- Two of these hold a 30 kg battery down in an unsprung vehicle.
- Each lies across two upright walls whose outer faces are 300 mm apart. Their level top flanges have M6 threads 136 mm either side of the middle.
- The battery's top is 6 mm below those flanges. A foam pad between, 210 x 32 mm and 8 mm thick when free, is stuck to the clamp and squeezed to 6 mm.
- Allow for a 3 g upward jolt: 440 N on each clamp, spread along the pad.
- Battery terminals and their covers begin 42 mm to one side of the clamp's centreline.
- The walls are welded, so thread positions vary slightly.
- Closed, mostly dry hull; 200 a year.

The clamp is a short beam, 272 mm between bolts, with 440 N spread over its middle 210 mm. That bends it with about 18 N m. A flat 40 x 2 mm strip would see some 690 MPa and fold, so the sheet becomes a channel.

I laser cut it from 2 mm S235 and bend both long edges up, to 40 mm wide and 18 mm high. The stress falls to about 56 MPa. The edges point upward, so the underside stays flat for the pad and for the wall flanges. The 32 mm flat between the bends is as wide as the pad.

At 300 mm long it covers both flanges fully. The bolt holes are 7.6 mm for M6, a millimetre more than normal clearance, to take up the welded walls' error. The width keeps it 22 mm away from the terminal covers. Zinc plating is enough in a closed hull.

CAD program (CadQuery, mm):

```python
"""Battery clamp."""

import cadquery as cq

SHEET_T = 2
BULKHEAD_X = 150
PACK_CLAMP_W = 40
PACK_CLAMP_H = 18
PACK_CLAMP_BOLT = 136
CLEAR = {3: 3.4, 4: 4.5, 5: 5.5, 6: 6.6, 8: 9, 10: 11}


inside = (
    cq.Workplane("XY", origin=(0, 0, SHEET_T))
    .box(2 * BULKHEAD_X, PACK_CLAMP_W - 2 * SHEET_T, PACK_CLAMP_H - SHEET_T, centered=(True, True, False))
    .edges("|X and <Z")
    .fillet(SHEET_T)
)

clamp = (
    cq.Workplane("XY")
    .box(2 * BULKHEAD_X, PACK_CLAMP_W, PACK_CLAMP_H, centered=(True, True, False))
    .edges("|X and <Z")
    .fillet(2 * SHEET_T)
    .cut(inside)
    .faces("<Z")
    .workplane(origin=(0, 0, 0))
    .pushPoints([(-PACK_CLAMP_BOLT, 0), (PACK_CLAMP_BOLT, 0)])
    .hole(CLEAR[6] + 1)
)

result = clamp
```
